Behind the saddle of a spark-erosion machine each of the two guide rails needs a cover of its own, because the column stands between them. We need its top; flat side cheeks of steel sheet will be welded under its long edges. Datum: midway between two M6 threads, 104.5 mm apart, in the saddle's rear face.
- The rail runs 1 mm beside the datum. Its upper face lies 91 mm below, and it must pass under the cover's rear end.
- With the saddle fully forward, the rail ends 328 mm behind it. It must be covered up to there.
- With the saddle fully back, the drum's pedestal stands 353 mm behind it.
- The column's base passes 92 mm to one side.
- The saddle's upper face, which the cover must not overtop, is 29 mm up.
- Emulsion and grit fall on it.
- 120 a year, two for each machine.

Length is squeezed from both ends: 328 mm covers the rail with the saddle fully forward, and leaves 25 mm to the pedestal with it fully back. So the top reaches out exactly 328 mm.

It is one strip of 1.52 mm DC01, laser cut and bent twice. The side cheeks can be welded to it, and the finished cover is powder coated.

- **Width:** 164.5 mm, which spans the rail and passes the column's base with 10 mm to spare.
- **Flange:** 34 mm deep, flat on the saddle, with two 6.6 mm holes for the M6 screws. They lie 22 mm below the upper face, which keeps the cover 7 mm lower than the saddle's top.
- **Rear end:** it slopes down at 50 degrees from a bend of 30 mm outside radius, and ends 84 mm below the upper face, its lower corner 85 mm. That is 28 mm above the rail, which passes beneath it.

The model, in build123d:

```python
"""Rear cover top. The origin lies in its upper face, 22 above the datum; x points away from the saddle, and z up."""

import math
from typing import NamedTuple
from build123d import *

UP = Vector(0, 0, 1)
LEFT = Vector(-1, 0, 0)
CUT = Mode.SUBTRACT
SHEET = 1.52  # 16 gauge, bent at a radius of one thickness
THREAD = {3: (0.5, 3.4, 6.5), 4: (0.7, 4.5, 8), 5: (0.8, 5.5, 10), 6: (1, 6.6, 11), 8: (1.25, 9, 15), 10: (1.5, 11, 18), 12: (1.75, 13.5, 20), 16: (2, 17.5, 26)}


def span(half, middle=0):
    return middle - half, middle + half


def rounded_outline(corners):
    """A face with corners of (u, v) or (u, v, radius)."""
    with BuildSketch(mode=Mode.PRIVATE) as outline:
        Polygon(*[c[:2] for c in corners], align=None)
        for radius in sorted({c[2] for c in corners if len(c) > 2 and c[2]}):
            rounded = [Vector(c[:2]) for c in corners if c[2:] == (radius,)]
            fillet([v for v in outline.vertices() if any((Vector(v) - p).length < 1e-4 for p in rounded)], radius)
    return outline.sketch


def prism(axis, corners, limits, mode=Mode.ADD):
    """An outline extruded along x (y, z), y (x, z) or z (x, y)."""
    low, high = sorted(limits)
    plane = {"x": Plane.YZ.offset(low), "y": Plane.XZ.offset(-high), "z": Plane.XY.offset(low)}[axis]
    add(extrude(plane * rounded_outline(corners), amount=high - low, dir=plane.z_dir, mode=Mode.PRIVATE), mode=mode)


def folded(axis, line, limits, t=SHEET):
    """Sheet bent along a line that gives one of its faces; the metal lies to its left. A third number is a bend's inside radius."""
    points = [Vector(p[:2]) for p in line]
    normals = [UP.cross((b - a).normalized()) for a, b in zip(points, points[1:])]
    near, far = [], []
    for k, point in enumerate(points):
        before, after = normals[max(k - 1, 0)], normals[min(k, len(normals) - 1)]
        other, turn = point + (before + after) * (t / (1 + before.dot(after))), before.cross(after).Z
        inside = line[k][2] if len(line[k]) > 2 else t
        radii = (0, 0) if abs(turn) < 1e-9 else (inside + t, inside) if turn > 0 else (inside, inside + t)
        near.append((point.X, point.Y, radii[0]))
        far.append((other.X, other.Y, radii[1]))
    prism(axis, near + far[::-1], limits)


class Fixing(NamedTuple):
    """A set of like screws: where their heads bear, the way they point, and the length that they clamp."""
    standard: str
    d: int
    length: float
    grip: float
    spots: list

    def at(self, *places):
        return self._replace(spots=[((p * Pos(seat)).position, (p * Pos(way)).position - p.position) for p in places for seat, way in self.spots])

    def places(self, along=0, sense=1):
        return [Plane(seat + way * along, z_dir=way * sense).location for seat, way in self.spots]


def fixing(standard, d, length, grip, way, seats):
    return Fixing(standard, d, length, grip, [(Vector(seat), way) for seat in seats])


def cap_screws(*sizes):
    return fixing("ISO4762", *sizes)


def stepped_hole(*steps):
    """What a drill and a counterbore or tap take away, in steps of (diameter, from z, to z)."""
    line = [(d / 2, 0, z) for d, *zs in steps if zs[0] != zs[1] for z in zs]
    return Solid.revolve(Face(Wire.make_polygon([(0, 0, line[0][2]), *line, (0, 0, line[-1][2])])), 360, Axis.Z)


def clear(screws, sunk=0):
    """Clearance holes, with counterbores of the depth sunk."""
    _, hole, counterbore = THREAD[screws.d]
    with Locations(*screws.places()):
        add(stepped_hole((counterbore, -sunk, 0), (hole, 0, screws.grip)), mode=CUT)


SADDLE_HALF = (318, 418)
X_SCREW_Z = 529
X_NOSE = 106
COVER_WALL = 46  # of the saddle's front cover; this part doesn't use it


class Cover(NamedTuple):
    """Sizes of a way cover. The saddle's front cover is forked, and a rear cover is as wide as one of its legs."""
    length: float
    half: float
    gap: float  # half the room between its legs
    bridge: float
    height: float
    apron: float  # how far the nose comes down
    screw_z: float
    slope: float = 90  # of the nose


X_COVER_TOP, COVER_NOSE, COVER_FLANGE = 625, 30, 34
X_COVER = Cover(352, SADDLE_HALF[1] + SHEET, 255, X_NOSE + COVER_WALL, 137, 84, X_SCREW_Z - X_COVER_TOP)
REAR_COVER = X_COVER._replace(length=328, slope=50)  # it reaches the rail's end over the whole travel
LEG_HALF = (X_COVER.half - X_COVER.gap) / 2


def cover_screws(ys):
    return cap_screws(6, 12, SHEET, LEFT, [(SHEET, y, -22) for y in ys])


REAR_LEG_SCREWS = cover_screws(span(LEG_HALF - 30))


def cover_line(cover):
    knee = cover.length - cover.apron * math.tan(math.radians(90 - cover.slope))
    return [(cover.length, -cover.apron), (knee, 0, COVER_NOSE - SHEET), (0, 0), (0, -COVER_FLANGE)]


with BuildPart() as top:
    folded("y", cover_line(REAR_COVER), span(LEG_HALF))
    clear(REAR_LEG_SCREWS)

result = top.part
```
